Twelve magnet blocks sit in open pockets on an iron rotor, which slides and turns inside a vacuum tube of Ø37 bore. Design the cover that keeps them in. Positions run forward from the rotor drum's rear end.

- Drum: seats of Ø34.96 from 0 to 1.5 mm and from 50.5 to 52 mm; a groove of Ø33.8 from 52 to 54 mm; then a Ø36 shoulder.
- Magnets: two rings of six, 60° apart, from 5 to 25 mm and from 28 to 48 mm. Their corners reach Ø34.6.

The magnets are driven by others outside the tube, so the cover must not weaken or divert their field. It may not touch the tube. The space round the magnets has to pump out freely at 10⁻¹¹ mbar.

The rotor is of 430 steel and is baked with its cover at 230 °C. The cover must stay put both ways along the drum. Quantity: 60 a year.

Between the magnets' corners and the tube there is only 1.2 mm on each side. A sleeve of Ø36 × 0.5 mm wall leaves 0.2 mm inside and 0.5 mm outside. It starts as thin tube, faced and honed to a Ø35 bore. 316L is practically non-magnetic, so the field passes; a magnetic steel would short the poles.

A wall this thin has no room for screws. Instead the front rim is rolled 0.6 mm deep into the drum's groove once the magnets are in. The step behind the groove and the shoulder ahead of it hold the cover both ways.

The rear end is left free on its seat. Over 54 mm and 210 K, 316L outgrows the 430 drum by 54 × 5.6 × 10⁻⁶ × 210 = 0.06 mm, and the cover can slide by that much.

Two Ø4 holes halfway along, opposite each other, open between the blocks and vent the space beneath.

CAD program (OpenSCAD, mm):

```openscad
// Front rotor cover.

$fn = 96;

RING_EDGE = 0.15;
FRONT_RING_XS = [-446, -423];
MAGNET_L = 20;
ROTOR_D = 36;
COVER_BORE = 35;
DRUM_MARGIN = 5;
RIM_MARGIN = 6;
RIM_GROOVE_D = 33.8;  // behind the drum's shoulder; the cover's rim is rolled into it
RIM_GROOVE_W = 2;
COVER_WALL = (ROTOR_D - COVER_BORE) / 2;
COVER_VENT_D = 4;
COVER_VENT_ANGLES = [90, 270];
REAR_COVER_L = DRUM_MARGIN + MAGNET_L + RIM_MARGIN;
FRONT_COVER_L = REAR_COVER_L + FRONT_RING_XS[1] - FRONT_RING_XS[0];

// Places on a circle, their z pointing outward and their x along the axis.
module radial(r, z, angles) {
    for (a = angles)
        rotate([0, 0, a]) translate([r, 0, z]) rotate([0, 90, 0]) children();
}

// Half the section of a turned piece, from [diameter, z] corners.
module half_section(corners) {
    polygon([for (c = corners) [c[0] / 2, c[1]]]);
}

length = FRONT_COVER_L;
rim_bore = RIM_GROOVE_D;

bend = length - RIM_GROOVE_W;
rim_d = rim_bore + 2 * COVER_WALL;
floor_z = bend + (COVER_BORE - RIM_GROOVE_D) / 2;

difference() {
    rotate_extrude()
        half_section([
            [COVER_BORE, 0],
            [ROTOR_D, 0],
            [ROTOR_D, bend + COVER_WALL / 2],
            [rim_d, floor_z + COVER_WALL / 2],
            [rim_d, length],
            [rim_bore + 2 * RING_EDGE, length],  // chamfered edge of the rim's bore
            [rim_bore, length - RING_EDGE],
            [rim_bore, floor_z],
            [COVER_BORE, bend]
        ]);
    radial(0, length / 2, COVER_VENT_ANGLES)
        cylinder(d = COVER_VENT_D, h = ROTOR_D);
}
```
